A dark plate along the top edge of a switchgear panel's middle door is to carry the panel's name, readable from the aisle. The door is painted sheet steel, 745 mm wide, with its edges bent back to an outside radius of 4 mm, and must stay tight to IP4X; measured from its top edge and its vertical centre line, a yellow notice begins 45 mm down and reaches from 358 to 225 mm left of centre, and a 124 mm wide circuit diagram begins 70 mm down on the centre line. Nothing loads the plate beyond wiping and the door's movement, it stays indoors between −5 and 40 °C, and one goes on each of 600 panels a year.

I cut the plate by laser from 3 mm acrylic coloured right through, so it needs no paint and a scratch shows no other colour. At 600 a year the laser gives the stepped outline without a tool.

The plate is 560 mm wide and centred on the door. Its middle is 41 mm high, to give the name room, and ends 29 mm above the circuit diagram. The wings are only 27 mm high. The left one passes over the yellow notice and keeps 18 mm from it; at the full 41 mm the gap would shrink to 4 mm, and the two would look like one sign.

There are no holes. The plate is glued flat to the paint, so the door's skin is not pierced and its IP4X is not touched. Its top 4 mm stand free over the bend of the door's edge, so the glue begins below them. The corners of the steps are rounded to 12 mm and the upper ones to 3 mm.

Acrylic of one colour shows no name by itself, so the name is printed on the middle in white capitals 15 mm high, which can be read from about 3 m. At about 12 mm a letter, 20 of them take 240 of the middle's 260 mm. A flatbed printer lays the ink and cures it by ultraviolet light. It bears wiping with a damp cloth, and it needs no screen, so each plate can carry its own panel's name.

CAD program (CadQuery, mm):

```python
"""Name plate. The name is printed on its middle, on the face at z = 3, in white capitals 15 high."""

import cadquery as cq

NAME_PLATE = ((280, 0), (280, -10), (260, -27), (154, -27), (130, -41))  # its right half, from the door's top edge

result = (
    cq.Workplane("XY")
    .polyline([*NAME_PLATE, *[(-x, y) for x, y in NAME_PLATE[::-1]]])
    .close()
    .extrude(3)
    .edges("|Z and (not (<X or >X))")
    .fillet(12)
    .edges("|Z and (<X or >X)")
    .fillet(3)
)
```
